- **Job:** lowest layer of a flexible link between two battery cells. It touches both terminals and takes all the current, 300 A. It passes most of it up into the layers above and carries a twentieth across itself.
- **Datum:** mid-length, mid-width; x along the link.
- **Below:** flat aluminium terminals, 18 x 30 mm, centred at x = ±36.
- **Through it:** M6 screws at x = ±36, y = ±8, each pulling 3,750 N. The pitch along x varies by ±2 mm.
- **Above:** nineteen soft copper layers, 32 mm wide and 90 mm long, solid with each other beyond x = ±14 and loose between. Their underside arches up 3.8 mm between x = ±7.35, with radius 4.6 mm at the crown and 4.4 mm at the feet.
- **Motion:** terminals spread 1 mm, 5,000 times. This layer may add 10 N at most.
- **Surroundings:** indoor air at 60 °C, ten years without corrosion at the contact.
- **Quantity:** 100,000 a year.

This layer has to bend like a foil and sit on aluminium like a contact. Annealed copper ETP, 0.1 mm thick, does the first. Its strain at 1 mm of spread is about 0.05 × 0.042 = 0.21 %, and its pull is estimated at 5 N. Nickel plating does the second, by keeping copper off the aluminium.

The strip is plated on the coil, then cut and arched together with the layers above, so it nests against them. Its own underside has a radius of 4.5 mm at crown and feet alike.

It is diffusion welded to the pack beyond x = ±14, so current crosses into every layer without filler.

The four slots are milled after welding, to line up through the whole pack. They are 6.5 mm wide for M6 and 8.5 mm long. That gives each screw 1.25 mm either way, and the pitch ±2.5 mm. The outline matches the pack at 90 x 32 mm, with 1.5 mm corner radii.

The part in build123d (millimetres):

```python
"""Bottom facing."""

from math import acos, degrees, radians, sin, tan
from build123d import *

LENGTH = 90
WIDTH = 32
CORNER_R = 1.5
FOIL = 0.1  # annealed copper, core and facings alike
COPPER_FOILS = 18  # between the two nickel-plated facings
PACK = (COPPER_FOILS + 2) * FOIL
CELL_PITCH = 72
SCREW_PITCH = 16  # two-hole M6 cell terminal; takes the 14 mm DIN 6796 washers that the soft pads need at 4.5 N m
SLOT_LENGTH = 8.5
SLOT_WIDTH = 6.5  # M6, ISO 273 fine (6.4 H12)
RIM_DEPTH = 0.2
RIM_TAPER = 60
RIM_WIDTH = RIM_DEPTH * tan(radians(RIM_TAPER))
RISE = 3.8  # leaves 2.5 of spare length
CROWN_R = 4.5  # under the pack
FOOT_R = 2.5  # on top of the pack
OVER_FEET = {"foot_r": 10}
UNDER_CROWN = {"crown_r": 5.5, "rise": 3.3}


def arch_line(z, length, rise=RISE, crown_r=CROWN_R, foot_r=FOOT_R):
    """The side view of the face that lies z above the pads' underside."""
    centres = crown_r + PACK + foot_r
    flank = acos(1 - rise / centres)
    with BuildLine() as path:
        flat = Line((-length / 2, z), (-centres * sin(flank), z))
        foot = JernArc(flat @ 1, flat % 1, foot_r + PACK - z, degrees(flank))
        mirror(about=Plane.YZ)
        JernArc(foot @ 1, foot % 1, crown_r + z, -2 * degrees(flank))
    return path.line


def arch_section(low, high, length, bridged=False):
    """The side view of all that lies between two such faces."""
    under, over = (UNDER_CROWN, OVER_FEET) if bridged else ({}, {})
    with BuildSketch() as section:
        with BuildLine():
            add([arch_line(low, length, **under), arch_line(high, length, **over)])
            for x in (-length / 2, length / 2):
                Line((x, low), (x, high))
        make_face()
    return section.sketch


layer = 0

with BuildPart() as foil:
    with BuildSketch(Plane.XZ):
        add(arch_section(layer * FOIL, (layer + 1) * FOIL, LENGTH))
    extrude(amount=WIDTH / 2, both=True)
    fillet(foil.edges().filter_by(Axis.Z), CORNER_R)
    with BuildSketch():
        with GridLocations(CELL_PITCH, SCREW_PITCH, 2, 2):
            SlotOverall(SLOT_LENGTH, SLOT_WIDTH)
    extrude(amount=PACK, mode=Mode.SUBTRACT)
    with BuildSketch(Plane.XY.offset(PACK)):
        with GridLocations(CELL_PITCH, SCREW_PITCH, 2, 2):
            SlotOverall(SLOT_LENGTH + 2 * RIM_WIDTH, SLOT_WIDTH + 2 * RIM_WIDTH)
    extrude(amount=-RIM_DEPTH, taper=RIM_TAPER, mode=Mode.SUBTRACT)

result = foil.part
```
